This part joins the roll joint of a robot's forearm to its wrist, 369 mm further on. Take the roll joint's face as datum. There a hub with a 138 mm spigot, 4 mm high, offers eight M8 threads at 77 mm radius, in pairs 30° apart, and a 6 mm dowel at the same radius. The gauge that sets this joint's zero puts a 6 mm pin into the part's underside, 12 mm from the datum, in a reamed hole 10 mm deep. The wrist has a 90 mm spigot, 4 mm high, eight M6 threads at 56 mm radius in like pairs, and a dowel at 55 mm. Six cables and hoses of 5 to 8 mm pass inside, through a 6 mm thick rubber disc, 90 mm across, that the wrist's spigot must squeeze by 1 mm. Bending peaks near 800 N m at the datum, torsion at 330 N m. Every kilogram here loads the shoulder. 400 a year; both joints must open from outside.

Low mass and a closed way for cables call for a hollow cone. Cast in A356 round one sand core, it gets both flanges and the taper in one piece. The wall is about 7 mm. At the narrow end, 96 mm outside and 82 inside, even the full 800 N m would give only about 20 MPa.

Both flanges are turned. The root is 182 mm across with a recess of 138 × 5 mm. The neck is 130 mm across with a recess of 90 × 9 mm: the 6 mm disc and the 4 mm spigot together need 10, which gives the squeeze of 1 mm.

The screws must go in from outside, so their heads lie in pockets milled into the cone. Setting the screws in pairs lets four directions of milling reach all eight at each end. The root pockets' flat floors leave about 5 mm over the bore.

A boss on top carries an M6 thread for a hose clip. Boss and wall together are about 15 mm thick. A hole right through them would open the way for cables, and a long screw would reach them. So the hole is blind: drilled 12 mm deep and threaded for 10, which leaves over 2 mm under the drill's point.

CAD program (FreeCAD, mm):

```python
"""Forearm tube. x runs along the roll axis toward the wrist, z up; the brief's datum, the roll joint's face, is at x = 283."""

import math
import FreeCAD as App
import Part
from FreeCAD import Vector

STOCK = 3  # left on castings for machining
LEAD = 0.8
DOWEL_PLAY = 0.03  # in the piece that slips over a dowel
DRILL_POINT = 140
PITCH = {3: 0.5, 4: 0.7, 5: 0.8, 6: 1, 8: 1.25, 10: 1.5, 12: 1.75, 16: 2}
CLEARANCE = {3: 3.4, 4: 4.5, 5: 5.5, 6: 6.6, 8: 9, 10: 11, 12: 13.5, 16: 18}
HEAD = {3: 5.5, 4: 7, 5: 8.5, 6: 10, 8: 13, 10: 16, 12: 18, 16: 24}  # ISO 4762
ORIGIN, X, Y, Z = Vector(0, 0, 0), Vector(1, 0, 0), Vector(0, 1, 0), Vector(0, 0, 1)


def polar(r, angle):
    return r * math.cos(math.radians(angle)), r * math.sin(math.radians(angle))


def tapped(at, size, length):
    """A tapped hole, down from a point, for that length of screw."""
    pitch = PITCH[size]
    thread = math.ceil(length + 2 * pitch)
    depth = thread + math.ceil(2 * pitch)
    r = round(size - pitch + 0.01, 1) / 2
    point = r / math.tan(math.radians(DRILL_POINT / 2))
    section = [(0, -depth - point), (r, -depth), (r, -thread), (size / 2, -thread), (size / 2, 0), (0, 0)]
    points = [at + Vector(x, 0, z) for x, z in section]
    return Part.Face(Part.makePolygon(points + points[:1])).revolve(at, Z, 360)


MASTERING = {"J1": 0, "J2": -20, "J3": 100, "J4": -90, "J5": 90, "J6": 0}
WRIST_ZERO_PIN = 6
NOSE_D = 182
ROOT_X, NECK_X = 283, 652
TUBE_PROFILE = [(60, ROOT_X - STOCK), (91, ROOT_X - 1.5), (91, 318, 20), (71, 350, 50), (48, 610, 40), (65, 638, 16), (65, NECK_X + 2.3), (36, NECK_X + STOCK)]  # r, x, blend
TUBE_BORE = [(62, ROOT_X - 8), (63, 358, 60), (41, 606, 60), (38, NECK_X + 8)]
PAIRS = [45 + 90 * k + a for k in range(4) for a in (-15, 15)]
GROMMET_D = 90
GROMMET_DEPTH = 9
TUBE_RECESSES = [(ROOT_X, 138, 5, -X), (NECK_X, GROMMET_D, GROMMET_DEPTH, X)]  # face, diameter, depth, way it looks
TUBE_BOSS_X, TUBE_BOSS_Z = 476, 68


def head_pockets(circle, size, x, length, r):
    """Pockets for the heads of a flange's screws, milled in pairs from four sides."""
    head, found = HEAD[size] + 1, []
    width = head - 2 + 2 * r
    for k in range(4):
        for a in (-15, 15):
            y, z = polar(circle, a)
            block = Part.makeBox(length, 1.5 * head + 2, width, Vector(x, y - head / 2, z - width / 2))  # flat floor
            block = block.makeFillet(r, [e for e in block.Edges if e.BoundBox.YLength > head])
            found.append(block.rotated(ORIGIN, X, 45 + 90 * k))
    return found


def screw_holes(circle, size, seat, grip, way):
    """Clearance holes from the heads' seat through a flange."""
    return [Part.makeCylinder(CLEARANCE[size] / 2, grip + 0.5, Vector(seat, *polar(circle, a)), way) for a in PAIRS]


def solid_section(profile):
    return [(0, profile[0][1]), *profile, (0, profile[-1][1])]


def spin(section):
    """Revolves a half section about the x axis; a corner with a third number is filleted by so much."""
    corners = [Vector(p[1], p[0], 0) for p in section]
    edges, start = [], corners[0]
    for k in range(1, len(corners)):
        corner = corners[k]
        if len(section[k]) == 3:
            r = section[k][2]
            back = (corners[k - 1] - corner).normalize()
            ahead = (corners[k + 1] - corner).normalize()
            half = back.getAngle(ahead) / 2
            reach = r / math.tan(half)
            first, last = corner + back * reach, corner + ahead * reach
            middle = corner + (back + ahead).normalize() * (r / math.sin(half) - r)
            edges.append(Part.LineSegment(start, first).toShape())
            edges.append(Part.Arc(first, middle, last).toShape())
            start = last
        else:
            edges.append(Part.LineSegment(start, corner).toShape())
            start = corner
    edges.append(Part.LineSegment(start, corners[0]).toShape())
    return Part.Face(Part.Wire(edges)).revolve(ORIGIN, X, 360)


def tube_skin():
    skin = spin(solid_section(TUBE_PROFILE)).rotated(ORIGIN, X, 33)  # the seam runs through head pockets
    # boss for a hose clip
    height = TUBE_BOSS_Z - 45
    boss = Part.makeCone(14, 14 - height * math.tan(math.radians(6)), height, Vector(TUBE_BOSS_X, 0, 45))
    boss = boss.makeFillet(2, [e for e in boss.Edges if e.CenterOfMass.z > TUBE_BOSS_Z - 0.1])
    skin = skin.fuse(boss)
    seam = [e for e in skin.Edges if 45 < e.BoundBox.ZMin < 64 and e.BoundBox.YLength > 10]
    return skin.makeFillet(4, seam)


def tube_room():
    return spin(solid_section(TUBE_BORE))


work = [tube_room()]
for x, d, depth, way in TUBE_RECESSES:
    face = Vector(x, 0, 0)
    work += [Part.makeCylinder(95, STOCK, face, way),
             Part.makeCylinder(d / 2, depth, face, way * -1),
             Part.makeCone(d / 2 + LEAD, d / 2, LEAD, face, way * -1)]

work.append(tapped(Vector(TUBE_BOSS_X, 0, TUBE_BOSS_Z), 6, 8))  # blind, so that no screw reaches the cables

zero_pin = Part.makeCylinder(WRIST_ZERO_PIN / 2, 10 + 1, Vector(ROOT_X + 12, -NOSE_D / 2 - 1, 0), Y)
work.append(zero_pin.rotated(ORIGIN, X, -MASTERING["J4"]))

work += head_pockets(77, 8, ROOT_X + 30, 78, 3)
work += screw_holes(77, 8, ROOT_X + 30, 30, -X)
work += head_pockets(56, 6, NECK_X - 18 - 42, 42, 2.5)
work += screw_holes(56, 6, NECK_X - 18, 18, X)

work.append(Part.makeCylinder((6 + DOWEL_PLAY) / 2, 9, Vector(ROOT_X, 0, 77), X))
work.append(Part.makeCylinder((6 + DOWEL_PLAY) / 2, 9, Vector(NECK_X, 0, 55), -X))

tube = tube_skin()
for tool in work:
    tube = tube.cut(tool)

result = tube
Part.show(result)
```
